A robot is prepared for a balancing cylinder that the owner may add later. The cylinder will swing on a cross bar held between two steel caps at the back of the turntable.

- Measured from the bar's middle, the caps' inner faces stand at ±50.5 mm.
- Each cap has a bore, 40 mm across and 25 mm deep, with a 1 mm lead-in.
- The caps are slid on from both ends, then screwed down together with the bar.
- The cylinder will attach within the middle 48 mm. Its fitting isn't chosen yet, so leave enough metal there to machine.
- Allow for 25 kN at the middle, square to the bar.
- Indoors; it may stand unused for years.
- Yearly need: 200.

Bending is worst where the bar enters a cap. Half of 25 kN acts about 12 mm into the bore, so a 39.8 mm end sees 12,500 × 12 / 6,190 = 24 MPa. Mild steel S235 is ample, and painting protects it while it waits.

The bar is round throughout, so it is turned from each end with no other operation. The ends slip into the 40 mm bores with 0.2 mm of play and stop 1.2 mm short of their floors. Shoulders 60 mm across locate it sideways, with 0.2 mm to each cap, so the caps seat on their own screws and never clamp the bar.

The middle is 76 mm in diameter over 48.6 mm, which leaves metal for whatever seat the cylinder needs. Short cones lead down from there to the shoulders.

The model, in CadQuery:

```python
"""Trunnion bar."""

import cadquery as cq

TRUNNION_X = (-161, -312)
CAP_W = 50

BAR_END = (40, 24)
BAR_HALF = (TRUNNION_X[0] - TRUNNION_X[1] - CAP_W) / 2 - 0.2
BAR_PROFILE = [(38, 0), (38, BAR_HALF - 26), (30, BAR_HALF - 18), (30, BAR_HALF), (BAR_END[0] / 2 - 0.1, BAR_HALF), (BAR_END[0] / 2 - 0.1, BAR_HALF + BAR_END[1] - 1),
               (BAR_END[0] / 2 - 1.1, BAR_HALF + BAR_END[1]), (0, BAR_HALF + BAR_END[1])]  # one half

bar = (
    cq.Workplane("XZ")
    .polyline([(r, -z) for r, z in BAR_PROFILE[:0:-1]] + BAR_PROFILE[1:])
    .close()
    .revolve(360, (0, 0, 0), (0, 1, 0))
)

result = bar
```
